Two of these hold down the front of a removable cover on an outdoor cart, so 40 a year.

The cover carries a plastic fork on each side. As the cover slides forward, each fork runs onto a pin and must then be unable to lift. Measured from the top of the aluminium shelf that the pin stands on, the fork's underside is at 13 mm. It is 14 mm thick and reaches at least 16 mm to each side of the pin's axis, with a slot of 10.4 mm. The shelf is 5 mm thick and has a through M6 thread for each pin.

Expect 100 N upward or sideways from someone tugging at the cover. The place is damp, and the pin must go in and out with simple tools, with no room for a spanner on top.

The fork needs three diameters. A 20 mm shoulder, 13 mm high, carries it. A 10 mm neck fits the slot with 0.4 mm of play. A 20 mm head overlaps each prong by almost 5 mm and keeps it down. The neck is 14.4 mm long, so the fork slides in without jamming.

A sideways tug of 100 N acts about 20 mm above the shelf: 2 N m. The broad shoulder takes this on the shelf's surface, and 200 N of screw tension at its 10 mm radius is enough to keep it seated. The M6 end is 8 mm long. A 1.6 mm undercut lets the shoulder sit flat and leaves 3.4 mm of thread in the shelf, enough for a few hundred newtons.

A 4 mm cross hole through the shoulder takes a bar for tightening.

All of it is round, so it is turned from bar. Stainless 303 cuts easily and needs no coating that the fork would rub off.

CAD program (build123d, mm):

```python
"""Cover pin."""

import math
from typing import NamedTuple
from build123d import *

FORK_Z = 13
FORK_T = 14
FORK_PLAY = 0.4
PIN_D = 10


def tan(a):
    return math.tan(math.radians(a))


def outline(corners, plane=Plane.XY):
    """A face through corners (u, v), or (u, v, radius) where one is rounded."""
    with BuildSketch() as sketch:
        Polygon(*[c[:2] for c in corners], align=None)
        for u, v, radius in (c for c in corners if len(c) > 2):
            fillet(sketch.vertices().sort_by_distance((u, v, 0))[0], radius)
    return plane * sketch.face()


PITCH = {2.5: 0.45, 3: 0.5, 4: 0.7, 5: 0.8, 6: 1, 8: 1.25, 10: 1.5, 12: 1.75}


class Hole(NamedTuple):
    """thread: the tapped length, in a hole of nominal size d. sink: a 90 degree countersink's size. fine: the pitch, if it isn't the coarse one."""
    at: tuple
    along: tuple
    d: float
    depth: float
    thread: float = 0
    sink: float = 0
    reamed: bool = False
    fine: float = 0

    @property
    def pitch(self):
        return self.fine or PITCH[self.d]


def turned(corners):
    """The half section of a turned piece, from corners (radius, z)."""
    return outline(corners, Plane.XZ)


def drills(holes):
    """What the drills, taps and countersinks take away."""
    solids = []
    for h in holes:
        r = (h.d - h.pitch if h.thread else h.d) / 2
        mouth = [(h.sink / 2, -1), (h.sink / 2, 0), (h.d / 2, (h.sink - h.d) / 2)] if h.sink else [(h.d / 2, -0.5)]
        thread = [(h.d / 2, h.thread), (r, h.thread)] if h.thread else []
        section = turned([(0, mouth[0][1]), *mouth, *thread, (r, h.depth), (0, h.depth + r * tan(31))])
        solids.append(Plane(h.at, z_dir=h.along) * Solid.revolve(section, 360, Axis.Z))
    return solids


def cover_pin_holes():
    """For a bar to screw it in by."""
    return [Hole((0, PIN_D, FORK_Z / 2), (0, -1, 0), 4, 2 * PIN_D + 2)]


r, head = PIN_D / 2, FORK_Z + FORK_T + FORK_PLAY
with BuildPart() as part:
    revolve(turned([(0, -8), (2.3, -8), (3, -7.3), (3, -1.6), (2.2, -1.6), (2.2, 0), (2 * r, 0), (2 * r, FORK_Z), (r, FORK_Z), (r, head), (2 * r, head), (2 * r, head + 3), (2 * r - 1, head + 4), (0, head + 4)]), Axis.Z)
    add(drills(cover_pin_holes()), mode=Mode.SUBTRACT)

result = part.part
```
